We need a narrow riser strap for a 1/32 model ejection seat. It lies on the −x shoulder strap and should read as a second, slacker belt, not as a stripe on the first.

Heights are up the seat back from its foot, distances are outward from the centre plane. The shoulder strap is 1.8 mm wide, with its centre at 2.2 mm out at height 8.2, 2.4 mm at 13.8 and 4.7 mm at 20.4. Its upper face rises in a straight line from depth 1.15 mm at height 9 to 3.55 mm at height 20, then stays level. A buckle in that strap ends at height 8.8; keep above it. A cross buckle, 2.6 x 1 mm, is glued on the riser at height 21, centred 4.5 mm out.

Thickness at most 0.2 mm. It sees paint and a light brush. Quantity: 400 a year.

To look like a separate belt, the riser has to leave the strap below and come back to it. It starts on the strap at height 9.4, clear of the buckle. It then wanders inward until its centre is 1.4 mm from the strap's centre at height 17, and returns to the strap at 21.7, under the cross buckle. Both ends overlap the strap, and that is where the glue holds.

The piece is 0.15 mm brass foil, cut by laser and annealed. It is 1 mm wide, so the wider strap still shows beside it, and about 13 mm long. The wandering line is cut in the flat.

Only one bend is needed: about 12° at height 20, where the rising bed meets the level part. Its inside radius is 1 mm.

The model, in CadQuery:

```python
"""Near riser."""

import cadquery as cq

FOIL = 0.15  # of the harness; cut by laser, not etched
PAD_FACE = 1
PACK_FACE = 3.4
WAIST_Y = 9
PACK_Y = 20
BEND_R = 1
REACH = 15  # past the edge of any strap
NARROW_W = 1
SHOULDER_DRAPE = [(0.2, 2.6), (1.9, PAD_FACE), (WAIST_Y, PAD_FACE), (PACK_Y, PACK_FACE), (28, PACK_FACE)]
RISER_DRAPE = [(y, z + FOIL) for y, z in SHOULDER_DRAPE[2:]]
NEAR_RISER_RUN = [(-1.9, 9.4), (-1.4, 13.6), (-2.2, 17.2), (-4.2, 21.7)]


def band(plane, run, width, radius):
    """A closed band with square ends, its centre line rounded at the corners."""
    points = [cq.Vector(*p) for p in run]
    normals = []
    for a, b in zip(points, points[1:]):
        d = (b - a).normalized()
        normals.append(cq.Vector(-d.y, d.x))

    # points of the centre line, each with its normal; three to an arc
    stations = [(points[0], normals[0])]
    for corner, n1, n2 in zip(points[1:], normals, normals[1:]):
        r = radius if n1.cross(n2).z > 0 else -radius
        centre = corner + (n1 + n2) * (r / (1 + n1.dot(n2)))
        for n in (n1, (n1 + n2).normalized(), n2):
            stations.append((centre - n * r, n))
    stations.append((points[-1], normals[-1]))

    left = [p + n * (width / 2) for p, n in stations]
    right = [p - n * (width / 2) for p, n in stations]

    sketch = cq.Workplane(plane).moveTo(right[0].x, right[0].y)
    for side in (left, right[::-1]):
        sketch = sketch.lineTo(side[0].x, side[0].y)
        for i in range(1, len(side) - 1, 3):
            sketch = sketch.lineTo(side[i].x, side[i].y).threePointArc(side[i + 1], side[i + 2])
        sketch = sketch.lineTo(side[-1].x, side[-1].y)
    return sketch.close()


def webbing(run, width):
    """The outline of a strap along its centre line."""
    return band("XY", run, width, 3 * width)


def side_view(drape, radius=BEND_R):
    """The side view of the foil, about its middle."""
    return band("YZ", [(y, z + FOIL / 2) for y, z in drape], FOIL, radius + FOIL / 2)


outline = webbing(NEAR_RISER_RUN, NARROW_W)

result = (
    side_view(RISER_DRAPE)
    .extrude(REACH, both=True)
    .intersect(outline.extrude(REACH, both=True))
)
```
